Between the 120 V and 480 V windings of a dry transformer coil, a barrier must keep the two apart and carry the outer one. All sizes are from the coil's centre.

- Underneath: the inner winding's flat sides, 70 mm to left and right; at front and back, upright spacers whose crests lie 116 mm out. The front and back are flat over 90 mm and the corners are round.
- On top: the outer winding is wound directly on the barrier under tension.
- Both windings end 12 mm short of the coil's ends; the coil is 420 mm high.
- It must withstand a 10 kV impulse between windings, with at least 20 mm of surface path round its ends, from one winding's edge to the other's.
- It works for decades at up to 220 °C and is varnished and baked with the coil.
- Thickness: at most 4 mm, since neighbouring coils are close.

Quantity: 6,000 a year.

Aramid paper suits this place: it insulates, lives at 220 °C and soaks up varnish. Wrapped in place over the inner winding and its spacers, it follows their oval exactly and needs no joint or mould.

The wall is built up to 2 mm. A 10 kV impulse then stresses it at 5 kV/mm, and many thin wraps mean that a flaw in one is covered by the next. A thicker wall would widen the coil for nothing.

It runs the full 420 mm of the coil. From one winding's edge to the other's, a surface discharge has to travel 12 + 2 + 12 = 26 mm, against the 20 required.

Inside, it measures 140 mm across and 232 mm from front to back, with corners of 25 mm radius. The front and back span the spacers, which leaves the air ducts beneath open from end to end.

The part in FreeCAD (millimetres):

```python
"""Winding barrier."""

import FreeCAD as App
import Part
from FreeCAD import Vector

LEG_W, STACK = 90, 116  # the section of legs and yokes
LV_BUILD = 10
LAYER_TURNS = (32, 32, 32, 30)  # HV, with a duct after the second layer
TURN_PITCH = 12
LEG_LINER_T, FORMER_T, BARRIER_T = 2, 2, 2  # insulation from leg to LV, and from LV to HV
COIL_PLAY = 1  # a side, so that a coil drops over its lined leg
DUCT = 10
WEDGE_T = 6
LAYER_PITCHES = [turns + 1 for turns in LAYER_TURNS]  # a helix takes one pitch more than its turns
WINDING_H, PACKING_H = LAYER_PITCHES[0] * TURN_PITCH, TURN_PITCH
COIL_H = WINDING_H + 2 * PACKING_H
FORMER_IN = Vector(LEG_W / 2 + LEG_LINER_T + COIL_PLAY, STACK / 2 + WEDGE_T, 0)
FORMER_OUT = FORMER_IN + Vector(FORMER_T, FORMER_T, 0)
LV_IN = FORMER_OUT + Vector(0, DUCT, 0)
BUILD_INS = [LV_IN, LV_IN + Vector(LV_BUILD, LV_BUILD + DUCT, 0)]
BUILD_OUTS = [inner + Vector(LV_BUILD, LV_BUILD, 0) for inner in BUILD_INS]
LV_OUT = BUILD_OUTS[-1]
BARRIER_IN = LV_OUT + Vector(0, DUCT, 0)
HV_IN = BARRIER_IN + Vector(BARRIER_T, BARRIER_T, 0)


def oval(half):
    """One surface of a coil: flat over the leg's width, with round corners."""
    block = Part.makeBox(2 * half.x, 2 * half.y, COIL_H, Vector(-half.x, -half.y, -COIL_H / 2))
    corners = [e for e in block.Edges if abs(e.CenterOfMass.z) < 1]
    return block.makeFillet(half.x - LEG_W / 2, corners)


barrier = oval(HV_IN).cut(oval(BARRIER_IN))

result = barrier
Part.show(result)
```
